This housing carries the axle of a driven wheel on a small cleaning robot. It sits on a 4 mm aluminium plate with a 34.4 mm opening round the axle. Datum: the plate's face on the side away from the wheel; plus is toward the wheel.

The 12 mm axle turns in two sealed bearings, 12 x 28 x 8. The first must end flush with the plate's wheel side, at +4. The second ends at -36, against the axle's shoulder. A spacer keeps their inner rings apart, and an M5 screw in the axle's wheel end clamps wheel, pulley and inner rings against that shoulder.

Loads all hang outside the bearings: 85 N from the wheel at +45, and 225 N of belt pull at +20.5. A pulley 42 mm across turns just beyond the plate, from +11. The plate may be drilled within 32 mm of the axis; a gearmotor begins at 84 mm. Wet, dusty work. We build 300 a year.

With wheel and belt both overhung, the bearings need to stand well apart. The given ends put their centres 32 mm from each other. The outer one then carries at most 85 x 77/32 + 225 x 52.5/32, about 570 N.

The hub is turned from 6061 bar and anodised, with the seats masked. Each 28 mm seat is 8 mm deep and bored from its own end. Between them the bore narrows to 24 mm, which leaves a 2 mm shoulder for each outer ring. The barrel is 36 mm across, 4 mm of wall round the second bearing.

A flange of 60 x 8 mm bears on the plate, and a 34 mm pilot, 4 mm long, fills the opening and holds the outer bearing right in the plate's plane. Three tapped M5 holes on a 48 mm circle take screws from the wheel side. Low heads there stay under the pulley.

CAD program (CadQuery, mm):

```python
"""Wheel hub."""

import cadquery as cq

DRIVE_T = 4
HUB_D, HUB_L, HUB_FLANGE, HUB_PCD, HUB_PILOT, BEARING = 36, 40, (60, 8), 48, 34, (12, 28, 8)  # 6001-2RS


def chamfered(r, z, way, size=0.5):
    """Two profile points that break the edge at the end z of a diameter; way: 1 at an upper end, -1 at a lower one."""
    return [(r, z - way * size), (r - size, z)][::way]


HUB_END, HUB_SEAT = DRIVE_T - HUB_L, BEARING[1] / 2 - 0.01  # N7; shoulders and the axle's screw locate the bearings
HUB_OUTSIDE = [*chamfered(HUB_D / 2, HUB_END, -1), (HUB_D / 2, -HUB_FLANGE[1]), *chamfered(HUB_FLANGE[0] / 2, -HUB_FLANGE[1], -1),
               (HUB_FLANGE[0] / 2, 0), (HUB_PILOT / 2, 0), *chamfered(HUB_PILOT / 2, DRIVE_T, 1)]
HUB_INSIDE = [(HUB_SEAT + 0.5, HUB_END), (HUB_SEAT, HUB_END + 0.5), (HUB_SEAT, HUB_END + BEARING[2]), (12, HUB_END + BEARING[2]),
              (12, DRIVE_T - BEARING[2]), (HUB_SEAT, DRIVE_T - BEARING[2]), (HUB_SEAT, DRIVE_T - 0.5), (HUB_SEAT + 0.5, DRIVE_T)]

hub = cq.Workplane("XZ").polyline([*HUB_OUTSIDE, *HUB_INSIDE[::-1]]).close().revolve(360, (0, 0, 0), (0, 1, 0))
hub_screws = cq.Workplane("XY").polarArray(HUB_PCD / 2, 270, 360, 3).circle(5 / 2).extrude(-HUB_FLANGE[1])

result = hub.cut(hub_screws)
```
